On each arm of a spraying drone a 280 g speed controller has to sit beside the lift motor, lose heat, and leave the motor's open lower bearing shielded from below. Measured from the rotor's axis, with x outboard: the flat mount below is 60 × 108 mm, with four M5 motor screws at (±21, ±47) and two 22 mm drain holes at (0, ±40); the motor's base stands on top and clamps whatever lies between; the controller covers x = -154 to -88 and y = ±37, with M3 threads at x = -146 and -92, y = ±31; a prop level with the mount meets the two at x = -146; and leads rise at x = -106 through a grommet 31 mm across. It works in rain and spray under 450 N of motor thrust, and 4,000 are needed a year.

All the seats lie at one height, so a flat plate is enough: 2 mm 5052 sheet, laser-cut and anodised, with no bends. Aluminium also spreads the controller's heat.

The plate is 108 mm wide under the motor, like the mount, and narrows to 74 mm under the controller. It has no hole on the rotor's axis, so it closes the space under the lower bearing. The motor screws clamp it between two flat faces, and thrust does not bend it there.

The two drain holes repeat those of the mount, so water runs straight through. A 31 mm hole over the grommet lets the leads up into the controller. Between motor and controller a 32 × 44 mm window takes out about 7 g and leaves at least 15 mm of metal on each side. The far end needs no stiffening, as the prop carries it at the two screws farthest from the motor.

The model, in build123d:

```python
"""Controller tray."""

from functools import cache
from build123d import *

TUBE_PORT_X, TUBE_PORT_D = -106, 25  # from the rotor
MOUNT_HALF = 54
MOTOR_BOLTS = [(x, y) for x in (-21, 21) for y in (-47, 47)]
MOUNT_DRAINS = [(0, s * 40) for s in (-1, 1)]
MOUNT_DRAIN_D = 22
TRAY_T = 2
ESC_X = (-154, -88)
ESC_HALF = 37
ESC_BOLTS = [(x, y) for x in (-146, -92) for y in (-31, 31)]
CLEAR = {3: 3.4, 4: 4.5, 5: 5.5, 6: 6.6, 8: 9}


def outline(points, plane=Plane.XY, r=0):
    """A polygon on a plane. A third number in a point is that corner's own radius."""
    turning = sum(a[0] * b[1] - a[1] * b[0] for a, b in zip(points, [*points[1:], points[0]]))
    with BuildSketch(plane) as sketch:
        Polygon(*[p[:2] for p in (points if turning > 0 else points[::-1])], align=None)
        for x, y, radius in [(*p, r)[:3] for p in points]:
            if radius:
                fillet(sketch.vertices().sort_by_distance((x, y))[0], radius)
    return sketch.sketch


def about_x(half):
    return half + [(x, -y, *r) for x, y, *r in half[::-1]]


@cache
def make_controller_tray():
    """Carries the speed controller, spreads its heat and shields the lower bearing."""
    with BuildPart() as part:
        with BuildSketch():
            add(outline(about_x([(34, MOUNT_HALF), (-34, MOUNT_HALF), (-60, ESC_HALF), (ESC_X[0], ESC_HALF)]), r=4))
            with Locations(*MOTOR_BOLTS):
                Circle(CLEAR[5] / 2, mode=Mode.SUBTRACT)
            with Locations(*MOUNT_DRAINS):
                Circle(MOUNT_DRAIN_D / 2, mode=Mode.SUBTRACT)
            with Locations(*ESC_BOLTS):
                Circle(CLEAR[3] / 2, mode=Mode.SUBTRACT)
            with Locations((TUBE_PORT_X, 0)):
                Circle(TUBE_PORT_D / 2 + 3, mode=Mode.SUBTRACT)
            with Locations((-58, 0)):
                RectangleRounded(32, 44, 8, mode=Mode.SUBTRACT)
        extrude(amount=TRAY_T)
    return part.part


result = make_controller_tray()
```
